- One of two sliding jaws in a parallel gripper; it carries the customer's finger.
- Datum: gripper centre plane and front face of the guide, at mid-stroke. Travel is 1.7 mm each way.
- Guide channel: 9.6 mm wide, 3.4 mm deep, open in front, ending 19 mm from the centre plane. The opposite jaw mirrors this one and may not be touched.
- Balls: 2 mm, six on each side, centred 4.4 mm off the jaw's middle and 1.5 mm behind the front face. They roll half the jaw's travel.
- Drive: a round lever tip, 3.6 mm across and 3.2 mm thick, enters from behind. Its centre is 10.3 mm from the centre plane and 2.2 to 2.35 mm deep.
- Finger: two M3 holes, 7.2 and 14.2 mm ahead of the front face, on a flat 9.3 mm from the centre plane.
- End plates that hold the balls in: 0.6 mm thick, screw heads 0.2 mm proud, two M1.6 × 3 screws 4.2 mm apart and 0.2 mm behind the front face.
- Load: 70 N outward at the outer finger hole.
- 3,000 a year, used dry and greased.

Slider and finger post are one piece, because a joint at the root would sit where the bending is greatest. The jaw is milled soft from 420, hardened, and ground in its two raceways, which run from end to end.

The slider is 14.3 mm long. Six balls take 12 mm of that, and the 2.3 mm left exceeds the 1.7 mm they roll. With its end plate and screw heads, the inner end still stops 0.1 mm short of the centre plane.

The post is 8 mm wide and 5 mm thick, with 1.5 mm radii at the root. At 70 N its weakest section, at the inner finger hole, bends with 70 × 7 / (5 × 5² / 6) = 24 MPa. The M3 threads run through its full 5 mm, so a finger can go on either face.

The lever's socket is 3.66 mm wide, which gives the tip 0.06 mm of play, and its floor lies 0.2 mm beyond the tip's deepest point. It is 4.7 mm high, so the lever never touches it sideways.

The part in CadQuery (millimetres):

```python
"""Jaw. Slider and post in one; X runs outward from the inner end, which is 2.6 mm from the centre plane at mid-stroke.

Z runs back from the guide's front face.
"""

from math import atan, degrees, radians, sin, sqrt
import cadquery as cq

RACE_Y, RACE_Z = 4.4, 1.5
ARCH_R, ARCH_SHIFT = 1.06, 0.04  # each flank's radius, and its centre's offset from the ball's, both ways
JAW_X, JAW_L, JAW_W, JAW_STROKE = 1.7, 14.3, 8, 3
JAW_BACK, JAW_END, JAW_FRONT, JAW_TIP = 3.2, -1.9, -2.8, -18.2
JAW_LEDGE = 0.7
POST_X, POST_T, POST_ROOT, POST_EDGE = 6.7, 5, 1.5, 0.3
FINGER_TAP, FINGER_MOUTH = 3, 3.7
FINGER_HOLES = (JAW_TIP + 4, JAW_TIP + 11)
SOCKET_W, SOCKET_H, SOCKET_D, SOCKET_R = 3.66, 4.7, 3, 0.75  # for the lever's tip
STOP_SCREW_Z = 0.2
STOP_SCREW_PITCH = 4.2
STOP_TAP, STOP_MOUTH = 1.6, 2.3
STOP_TAP_PITCH, STOP_TAP_THREAD, STOP_TAP_DRILL = 0.35, 3, 3.6
ARM = 10.3
TRAVEL = JAW_STROKE + 0.4  # the drive's stroke takes in the play on the way to the jaw
SHUT = 0.8  # JAW_X is the inner end's distance from the centre plane with the drive this far short of fully shut
PULLED = TRAVEL / 2 - SHUT
SWING = degrees(atan(PULLED / ARM))
SOCKET_X = ARM - ARM * sin(radians(SWING)) - JAW_X


def facing(x, way):
    """A workplane at x that faces way along X; its own x runs along Z."""
    return cq.Workplane(cq.Plane(origin=(x, 0, 0), xDir=(0, 0, 1), normal=(way, 0, 0)))


def raceway(y, root):
    """The arch, as long as the jaw: its balls run at y, and its root points that way along Y."""
    middle = y - root * ARCH_SHIFT
    half = sqrt(ARCH_R**2 - ARCH_SHIFT**2)
    rise = ARCH_R - ARCH_SHIFT
    return (
        cq.Workplane("YZ")
        .moveTo(middle - half, RACE_Z)
        .threePointArc((middle, RACE_Z + rise), (middle + half, RACE_Z))
        .threePointArc((middle, RACE_Z - rise), (middle - half, RACE_Z))
        .close()
        .extrude(JAW_L)
    )


post_out = POST_X + POST_T
jaw = (
    cq.Workplane("XZ")
    .polyline([
        (0, JAW_BACK), (0, JAW_END), (JAW_LEDGE, JAW_END), (JAW_LEDGE, JAW_FRONT),
        (POST_X, JAW_FRONT), (POST_X, JAW_TIP), (post_out, JAW_TIP), (post_out, JAW_FRONT),
        (JAW_L - JAW_LEDGE, JAW_FRONT), (JAW_L - JAW_LEDGE, JAW_END), (JAW_L, JAW_END), (JAW_L, JAW_BACK),
    ])
    .close()
    .extrude(JAW_W / 2, both=True)
)
jaw = (
    jaw.edges("|Y")
    .edges(cq.selectors.BoxSelector((POST_X - 0.1, -JAW_W, JAW_FRONT - 0.1),
                                    (post_out + 0.1, JAW_W, JAW_FRONT + 0.1)))
    .fillet(POST_ROOT)
)
jaw = jaw.faces("<Z").edges().chamfer(POST_EDGE)
for side in (1, -1):
    jaw = jaw.cut(raceway(side * RACE_Y, -side))

socket = (
    cq.Workplane("XY", origin=(SOCKET_X, 0, JAW_BACK))
    .placeSketch(cq.Sketch().rect(SOCKET_W, SOCKET_H).vertices().fillet(SOCKET_R))
    .extrude(-SOCKET_D)
)
jaw = jaw.cut(socket)

# two M3 through the post for the user's finger
for x, way in ((POST_X, -1), (post_out, 1)):
    jaw = (
        jaw.copyWorkplane(facing(x, way))
        .pushPoints([(z, 0) for z in FINGER_HOLES])
        .cskHole(FINGER_TAP, FINGER_MOUTH, 90, depth=POST_T)
    )

# two M1.6 in each end for the ball stops
stop_screws = [(STOP_SCREW_Z, side * STOP_SCREW_PITCH / 2) for side in (1, -1)]
for x, way in ((0, -1), (JAW_L, 1)):
    jaw = (
        jaw.copyWorkplane(facing(x, way))
        .pushPoints(stop_screws)
        .cskHole(STOP_TAP, STOP_MOUTH, 90, depth=STOP_TAP_THREAD)
        .pushPoints(stop_screws)
        .hole(STOP_TAP - STOP_TAP_PITCH, STOP_TAP_DRILL)
    )

result = jaw
```
